- Two of these carry a wall-mounted wafer load port on its levelling screws, one at each lower corner.
- Datum: the flat back of the port's frame plate, with heights from the floor, in mm.
- The block sits on that back. The plate is 16 thick aluminium, and its lower edge there is at 92.
- The levelling screw is M10 and upright, 18 behind the plate. It stands on a ledge 63 up and is 54 long.
- It sets the port's height by ±10. At the middle setting its top is at 117.
- A lock nut 5 high tightens against the block from below.
- Load: 80 kg of port and a 300 N pod set-down, shared by two: (80 × 9.81 + 300) / 2 = 542 N upwards.
- Nothing may reach more than 100 behind the plate.
- The space holds clean air. 1,200 a year.

A short, stiff bracket with one upright thread is needed, so I mill a plain block from 6061-T6 and anodise it. It measures 56 × 30 × 25.

**Height.** The block spans 92 to 117. With the port raised by 10, the screw's top sinks to 107 and 15 of its length is still in the block, one and a half diameters.

**Fixing.** Two M6 screws pass through at 15 either side of the thread. The load acts 18 from the frame: 542 N × 0.018 m = 9.8 N m. The block pivots on its upper edge, 12.5 above the screws, so they pull with 9.8 / 0.0125 = 780 N, or 390 N each. That is light work for M6.

**Counterbores.** They are 9.5 deep and sink the 6 high heads. They leave about 4.8 of metal beside the M10 thread.

The model, in build123d:

```python
"""Jack block. Its screw sets the load height and levels the port.
The frame plate's back is at y = 8, the screw's axis at x = 0, and z is the height from the floor."""

from typing import NamedTuple
from build123d import *

RIGHT = (1, 0, 0)
BACK = (0, 1, 0)
FRONT = (0, -1, 0)
UP = (0, 0, 1)
SIDES = (-1, 1)
CUT = Mode.SUBTRACT
FRAME_BACK = 8
FRAME_BOTTOM = 92
JACK_X = 190
JACK_Y = 26
JACK_Z = (FRAME_BOTTOM, FRAME_BOTTOM + 25)
JACK_D = 10


def frame_at(origin, z, x=None):
    """A place whose z axis points along z."""
    return Plane(origin, x_dir=x or (BACK if z[0] else RIGHT), z_dir=z).location


HERE = Pos()
JACKS = [Pos(s * JACK_X, 0, 0) for s in SIDES]
CAP = "ISO4762"
CLEARANCE = {2.5: 2.9, 3: 3.4, 4: 4.5, 5: 5.5, 6: 6.6, 8: 9}
COUNTERBORE = {2.5: 5, 3: 6, 4: 8, 5: 10, 6: 11, 8: 15}


class Screws(NamedTuple):
    """A set of like screws: the way they point, where their heads bear, and the places at which the set stands."""
    name: str
    kind: str
    d: float
    length: float
    way: tuple
    seats: list
    places: list = (HERE,)

    @property
    def copies(self):
        return [f"{self.name}-{k + 1}" for k in range(len(self.seats) * len(self.places))]


JACK_BLOCK_SCREWS = Screws("Jack block screw", CAP, 6, 30, FRONT, [(s * 15, FRAME_BACK + 20.5, sum(JACK_Z) / 2) for s in SIDES], JACKS)


def outline(*corners):
    """A sketch through corners (u, v) or (u, v, radius)."""
    with BuildSketch(mode=Mode.PRIVATE) as sketch:
        Polygon(*[corner[:2] for corner in corners], align=None)
        for u, v, radius in (corner for corner in corners if len(corner) == 3 and corner[2]):
            fillet(sketch.vertices().sort_by_distance((u, v, 0))[0], radius)
    return sketch.sketch


def mirrored(*corners):
    """An outline that is symmetric about u = 0, from its right half."""
    return outline(*corners, *[(-u, *rest) for u, *rest in reversed(corners)])


def prism(sketch, axis, start, end, mode=Mode.ADD):
    """Extrudes a sketch along x (drawn in y, z), y (x, z) or z (x, y)."""
    plane, way = {"x": (Plane.YZ.offset(start), RIGHT), "y": (Plane.XZ.offset(-start), BACK), "z": (Plane.XY.offset(start), UP)}[axis]
    extrude(plane * sketch, end - start, dir=way, mode=mode)


def rounds(starts, way, d, length, mode=Mode.ADD):
    add([Solid.make_cylinder(d / 2, length, Plane(start, z_dir=way)) for start in starts], mode=mode)


def holes(starts, way, d, depth):
    rounds(starts, way, d, depth, CUT)


def seats_of(screws, places=None):
    return [place * frame_at(seat, tuple(-v for v in screws.way)) for place in places or screws.places for seat in screws.seats]


def clear(screws, sink=0, places=None):
    """Clearance holes for a set of screws, counterbored from sink above the heads' seats."""
    seats = seats_of(screws, places)
    add([Solid.make_cylinder(CLEARANCE[screws.d] / 2, screws.length, Plane(seat).offset(-screws.length)) for seat in seats], mode=CUT)
    if sink:
        add([Solid.make_cylinder(COUNTERBORE[screws.d] / 2, sink, Plane(seat)) for seat in seats], mode=CUT)


with BuildPart() as piece:
    prism(mirrored((28, FRAME_BACK), (28, JACK_Y + 12, 3)), "z", *JACK_Z)
    holes([(0, JACK_Y, JACK_Z[0])], UP, JACK_D, JACK_Z[1] - JACK_Z[0])
    clear(JACK_BLOCK_SCREWS, 10, [HERE])

result = piece.part
```
